This part joins two frame rails at a right angle and carries a robot leg's upright swing axis. Take that axis as origin, with z = 0 at the rails' mid-height. The rails are 25 × 50 mm, with outer faces at x = 8 and y = 8. One ends at x = -39, the other at y = -53, each with two M5 threads at z = ±12.5 on its centreline. The hip turns 60° each way from the outward diagonal. Round the axis it lies between z = -18 and 18, and its gear sector reaches 26.4 mm; its neck, 26 mm wide, rises to z = 25 from 23 mm out and drops to z = -25 from 28 mm out. Its lower bearing, 15 × 28 × 7, sits below z = -18; a separate lid from z = 18 holds the upper one. A worm runs along x at y = -33.1, z = -11, in two 22 mm bearings between x = -35 and 23. Its 30 mm square motor plate faces x = -34, with four M2.5 screws at ±11.5 mm from the worm's axis in y and z. The leg tilts the joint with 35 N m. Eight a year, used indoors.

Both bearing lines and both rail faces must stay true to each other, so I mill everything from one block of 6061, in five set-ups. For eight a year a casting pattern would not pay.

The hip's room has a 27.5 mm radius, 1.1 mm clear of the sector, and opens outward. Below it a 9 mm floor holds the bearing. The 35 N m tilt over 43 mm between bearings gives 0.8 kN there. A 24 mm lip keeps the ring from dropping through.

One 22 mm bore takes both worm bearings, so they line up from a single cut. It is blind, and two 3 mm holes in the end wall let the far ring be pushed out.

The rail screws go in from inside, with 3.5 mm of wall under their heads. One of them is reached through the worm bore, so the rail must be fitted before the worm. The lid gets three M4 threads and two reamed 4 mm pin holes, which bring the upper bearing back into line after service.

CAD program (CadQuery, mm):

```python
"""Corner housing."""

from math import sqrt
import cadquery as cq

LEAD = 0.3  # lead-in on seats and reamed holes
PITCH = {2: 0.4, 2.5: 0.45, 3: 0.5, 4: 0.7, 5: 0.8, 6: 1.0}
CLEAR = {2: 2.4, 2.5: 2.9, 3: 3.4, 4: 4.5, 5: 5.5}
COUNTERBORE = {2: 4.3, 2.5: 5, 3: 6, 4: 7.5, 5: 9}
DOWEL_D = 4
N7 = 0.02  # off an aluminium seat that holds the outer ring of a joint's bearing; the worms' bearings slide in H7 bores
BEARINGS = {"708": (8, 22, 7), "6902": (15, 28, 7)}

BIG_FACE, BIG_CENTRES = 12, 33.1
PLATE = 30
PLATE_SCREWS = [(11.5, 11.5), (-11.5, 11.5), (-11.5, -11.5), (11.5, -11.5)]
WORM_FACE = -34
WORM_END = 23
WORM_RELIEF_D = 15
KNOCK_OUT_D = 3
KNOCK_OUTS = [(0, 9.3), (0, -9.3)]
SECTOR_ROOM = 27.5
JOINT_D, JOINT_BEARING_D, JOINT_BEARING_W = BEARINGS["6902"]
JOINT_SEAT = JOINT_BEARING_D - N7
LIP_D = 24
FRAME_HALF = 140
RAIL_W = 25
RAIL_ENDS = (-79, 93)
RAIL_Y = FRAME_HALF - RAIL_W / 2
RAIL_CORES = (-RAIL_W / 2, RAIL_W / 2)
SWING_AT = 132  # the swing axis, along both rails from the frame's middle
CORNER_Z, CORNER_GAP, CORNER_NOSE = 27, 18, 21
CORNER_FACE = FRAME_HALF - SWING_AT
CORNER_RAIL_A, CORNER_RAIL_B, CORNER_CORE = RAIL_ENDS[1] - SWING_AT, -RAIL_ENDS[0] - SWING_AT, RAIL_Y - SWING_AT
CORNER_EAR, EAR_HALF = WORM_END + 3, 13
SWING_WORM_Z = 1 + BIG_FACE / 2 - CORNER_GAP
LID_SCREWS, LID_DOWELS = [(-33, 3), (-27, -41), (18, -38)], [(-28, -25), (7, -42)]
LID_T, RAIL_GRIP = CORNER_Z - CORNER_GAP, 3.5

floor = cq.Workplane("XY", origin=(0, 0, -CORNER_GAP))
top = cq.Workplane("XY", origin=(0, 0, CORNER_GAP))
worm_face = cq.Workplane("ZY", origin=(WORM_FACE, -BIG_CENTRES, SWING_WORM_Z))
worm_end = cq.Workplane("ZY", origin=(WORM_END, -BIG_CENTRES, SWING_WORM_Z))
worm_back = cq.Workplane("YZ", origin=(CORNER_EAR, -BIG_CENTRES, SWING_WORM_Z))
rail_a_heads = cq.Workplane("YZ", origin=(2 - SECTOR_ROOM, 0, 0))
rail_b_heads = cq.Workplane("ZX", origin=(0, 2 - SECTOR_ROOM, 0))

# The outline of housing and lid: two rail faces, the motor face, the worm's ear and the nose round the swing axis.
ear, inner = -BIG_CENTRES + EAR_HALF, CORNER_FACE - RAIL_W
notch = sqrt((CORNER_NOSE + 4.5) ** 2 - (ear + 4.5) ** 2)
on_nose = (notch * CORNER_NOSE / (CORNER_NOSE + 4.5), (ear + 4.5) * CORNER_NOSE / (CORNER_NOSE + 4.5))
nose_end = (-sqrt(CORNER_NOSE**2 - CORNER_FACE**2), CORNER_FACE)

housing = (
    cq.Workplane("XY", origin=(0, 0, -CORNER_Z))
    .moveTo(CORNER_RAIL_A, CORNER_FACE)
    .lineTo(CORNER_RAIL_A, inner)
    .lineTo(WORM_FACE, inner)
    .lineTo(WORM_FACE, -BIG_CENTRES - PLATE / 2)
    .lineTo(inner, CORNER_RAIL_B)
    .lineTo(CORNER_FACE, CORNER_RAIL_B)
    .lineTo(CORNER_EAR, ear - 2 * EAR_HALF)
    .lineTo(CORNER_EAR, ear)
    .lineTo(notch, ear)
    .tangentArcPoint(on_nose, relative=False)
    .threePointArc((0, CORNER_NOSE), nose_end)
    .close()
    .extrude(CORNER_Z + CORNER_GAP)
)
housing = (
    housing.edges("|Z")
    .edges(cq.selectors.NearestToPointSelector((*nose_end, (CORNER_GAP - CORNER_Z) / 2)))
    .fillet(6.5)
)
housing = housing.edges("|Z and >X").fillet(3)

# room for the sector
housing = (
    housing.copyWorkplane(floor)
    .moveTo(-SECTOR_ROOM, SECTOR_ROOM)
    .lineTo(-SECTOR_ROOM, 0)
    .threePointArc((0, -SECTOR_ROOM), (SECTOR_ROOM, 0))
    .lineTo(SECTOR_ROOM, SECTOR_ROOM)
    .close()
    .cutBlind(2 * CORNER_GAP)
)

# the joint bearing's seat and its lip
housing = (
    housing.copyWorkplane(floor)
    .cskHole(JOINT_SEAT, JOINT_SEAT + 2 * LEAD, 90, depth=JOINT_BEARING_W)
    .copyWorkplane(floor)
    .hole(LIP_D, LID_T)
)

# The bore for the worm and both its bearings, the relief for the far inner ring, the threads for the motor plate,
# and two holes in the housing's back through which the far outer ring is pushed out.
worm_bore_d = BEARINGS["708"][1]
housing = (
    housing.copyWorkplane(worm_face)
    .cskHole(worm_bore_d, worm_bore_d + 2 * LEAD, 90, depth=WORM_END - WORM_FACE)
    .copyWorkplane(worm_end)
    .hole(WORM_RELIEF_D, 0.6)
    .copyWorkplane(worm_face)
    .pushPoints(PLATE_SCREWS)
    .hole(2.5, 7)
    .copyWorkplane(worm_face)
    .pushPoints(PLATE_SCREWS)
    .hole(2.5 - PITCH[2.5], 7 + 2 * PITCH[2.5])
    .copyWorkplane(worm_back)
    .pushPoints(KNOCK_OUTS)
    .hole(KNOCK_OUT_D, CORNER_EAR - WORM_END)
)

# blind threads for the lid, drawn at their major diameter, and the core holes under them
housing = (
    housing.copyWorkplane(top)
    .pushPoints(LID_SCREWS)
    .hole(4, 9)
    .copyWorkplane(top)
    .pushPoints(LID_SCREWS)
    .hole(4 - PITCH[4], 9 + 2 * PITCH[4])
)

# blind reamed holes for the dowels, and the drilled run-out under them
housing = (
    housing.copyWorkplane(top)
    .pushPoints(LID_DOWELS)
    .cskHole(DOWEL_D, DOWEL_D + 2 * LEAD, 90, depth=7)
    .copyWorkplane(top)
    .pushPoints(LID_DOWELS)
    .hole(DOWEL_D - 0.2, 7 + 0.6)
)

# rail screws, their heads sunk from the inside
housing = (
    housing.copyWorkplane(rail_a_heads)
    .pushPoints([(CORNER_CORE, z) for z in RAIL_CORES])
    .cboreHole(CLEAR[5], COUNTERBORE[5], 2 - SECTOR_ROOM - CORNER_RAIL_A - RAIL_GRIP)
    .copyWorkplane(rail_b_heads)
    .pushPoints([(z, CORNER_CORE) for z in RAIL_CORES])
    .cboreHole(CLEAR[5], COUNTERBORE[5], 2 - SECTOR_ROOM - CORNER_RAIL_B - RAIL_GRIP)
)

result = housing
```
